- The small sprocket of a chain drive that turns a robot's arm. Each robot has two, side by side on one cross shaft.
- Chain: ANSI 35, pitch 9.525, rollers 5.08, 4.8 between its inner plates.
- It drives a 42-tooth sprocket at a reduction of 3.5:1.
- Shaft: hexagonal, 20 mm across flats.
- Spacers of 26.5 outside and 23.5 inside diameter press on both faces and set its place along the shaft.
- Chain pull: 0.69 kN rated, 1.9 kN peak, in both directions, at under 100 rpm.
- Dry, indoors. Four a year.

A 3.5:1 reduction to 42 teeth asks for 12. At that size the pitch radius is only 18.4 mm, and a 20 mm hex takes up much of it, so the metal between bore and teeth is the thing to watch.

With a tooth gap over a corner of the hex, 4.2 mm would be left. I turn the teeth by 15 degrees so that every corner lies under a tooth, and the thinnest place becomes about 5.1 mm.

The peak torque is 1,900 x 0.0184 = 35 N m. I choose 7075-T6 for its strong teeth; speed is low, so wear is slow.

The spacers already locate it, so it needs no hub. It is a flat plate 4 mm thick, 0.8 mm less than the gap in the chain. The teeth are milled and the hex is broached to 20.06 mm, a sliding fit.

The part in CadQuery (millimetres):

```python
"""Jack sprocket."""

import math
import cadquery as cq

HEX = 12.7
HEX_BORE = 12.76
JACK_HEX = 20
HEX_PLAY = HEX_BORE - HEX
JACK_BORE = JACK_HEX + HEX_PLAY
CHAIN_35 = dict(pitch=9.525, roller=5.08, inside=4.8, wide=11.6, high=8.8)  # ANSI 35
ARM_SPROCKETS = (12, 42)
SPROCKET_THICK = 4


def polar(r, angle, centre=(0, 0)):
    return (centre[0] + r * math.cos(math.radians(angle)), centre[1] + r * math.sin(math.radians(angle)))


def heading(a, b):
    return math.degrees(math.atan2(b[1] - a[1], b[0] - a[0]))


def pitch_radius(chain, teeth):
    return chain["pitch"] / 2 / math.sin(math.pi / teeth)


def wrap(circles):
    """The outline of a string drawn anticlockwise round circles (x, y, r); it passes inside those of negative radius."""
    leaving = [
        heading(a, b) - 90 + math.degrees(math.asin((a[2] - b[2]) / math.dist(a[:2], b[:2]))) for a, b in zip(circles, circles[1:] + circles[:1])
    ]
    string = cq.Workplane("XY")
    for k, (x, y, r) in enumerate(circles):
        start, end = leaving[k - 1], leaving[k]
        sweep = (end - start) % 360 if r > 0 else -((start - end) % 360)
        first, middle, last = (polar(r, start + sweep * f, (x, y)) for f in (0, 0.5, 1))
        string = string.lineTo(*first) if k else string.moveTo(*first)
        string = string.threePointArc(middle, last)
    return string.close()


def sprocket_outline(chain, teeth, phase=0):
    """Roller seats with straight flanks and round tips, one seat at the angle phase."""
    pitch, seat, step = pitch_radius(chain, teeth), chain["roller"] / 2 + 0.12, 360 / teeth
    tip = 0.13 * chain["pitch"]
    return wrap(
        [
            c
            for k in range(teeth)
            for c in ((*polar(pitch, phase + k * step), -seat), (*polar(pitch + 0.1 * chain["pitch"], phase + (k + 0.5) * step), tip))
        ]
    )


JACK_CLOCK = 180 / ARM_SPROCKETS[0]  # the corners of the jack shaft lie under its sprockets' teeth

window = cq.Workplane("XY").polygon(6, 2 * JACK_BORE / math.sqrt(3)).extrude(SPROCKET_THICK)

result = sprocket_outline(CHAIN_35, ARM_SPROCKETS[0], JACK_CLOCK).extrude(SPROCKET_THICK).cut(window)
```
